- Job: give the thumb's drive on an assistive glove a removable footing across the back of the wrist.
- Datum: middle of the wrist cuff; x out of the back of the hand, y to the little finger, z to the knuckles.
- Underneath, for z from -12.5 to 12.5: a loop-faced strap, 59 x 75 mm over its outside, corners 26.5 mm, top at x = 29.5.
- Underneath, from z = 14: a loop-faced panel with its top at x = 28, widening from 72 mm to 80 mm at z = 30.
- On top: a rigid block is stitched on, with a footprint reaching y = -27 to 27.5.
- Another layer begins at z = 31.
- Load: up to 77 N along the block. Worn on skin-warm cloth, and peeled off by hand.
- 20 a year.

The footing must hold 77 N and still peel off, so it is hook tape, 1.5 mm thick, pressed onto both loop-faced layers. It covers the strap's whole width and runs on to z = 30, 1 mm short of the next layer. That gives about 2,500 mm² of hook, or about 0.03 N/mm² in shear.

The surface below steps down 1.5 mm at the strap's edge and widens towards the hand. A flat piece would bridge the step and lose grip there, so the tape is stretched over a pad of that shape and trimmed.

The sides come down to x = 23. There the tape is still wide enough to lie under the whole block, with about 1 mm to spare at its heel.

CAD program (build123d, mm):

```python
"""Thumb anchor. Hook tape across the back of the wrist, under the whole of the thumb's root."""

from functools import cache
from build123d import *

TAPE = 1.5
LAYER = 3
CUFF_W = 28
CUFF_STRAP_W = 25
ANCHOR_EDGE = 23  # the thumb's anchor ends at this height on the hand's sides
WRIST = (50, 66, 22)  # thickness, width, corner radius under the cuff
BACK = WRIST[0] / 2
PALM_ROWS = [(CUFF_W / 2, -25, -33, 33, 22, 22), (30, -29, -37, 37, 17, 24), (44, -29, -40, 41, 14, 24), (58, -22, -42, 43, 13, 22), (72, -13, -43, 43, 13, 17), (82, -1, -43, 36, 13, 11)]  # z, palm x, y0, y1, radius at the back, at the palm


def outline(x0, x1, y0, y1, back, palm, grow=0):
    """A slice of the hand or the arm."""
    with BuildSketch() as section:
        with Locations(((x0 + x1) / 2, (y0 + y1) / 2)):
            Rectangle(x1 - x0 + 2 * grow, y1 - y0 + 2 * grow)
        fillet(section.vertices().group_by(Axis.X)[-1], back + grow)
        fillet(section.vertices().group_by(Axis.X)[0], palm + grow)
    return section.sketch


@cache
def anchor_pad(grow):
    """Over the cuff strap, and down onto the back panel."""
    (top, *wrist), (heel, *palm) = PALM_ROWS[:2]
    rows = [(-CUFF_STRAP_W / 2, wrist, TAPE), (CUFF_STRAP_W / 2, wrist, TAPE), (top, wrist, 0), (heel, palm, 0)]
    with BuildPart() as pad:
        loft([Pos(0, 0, z) * outline(x0, BACK, *rest, LAYER + strap + grow) for z, (x0, *rest), strap in rows], ruled=True)
    return pad.part


with BuildPart() as anchor:
    add(anchor_pad(TAPE))
    add(anchor_pad(0), mode=Mode.SUBTRACT)
    split(bisect_by=Plane.YZ.offset(ANCHOR_EDGE))

result = anchor.part
```
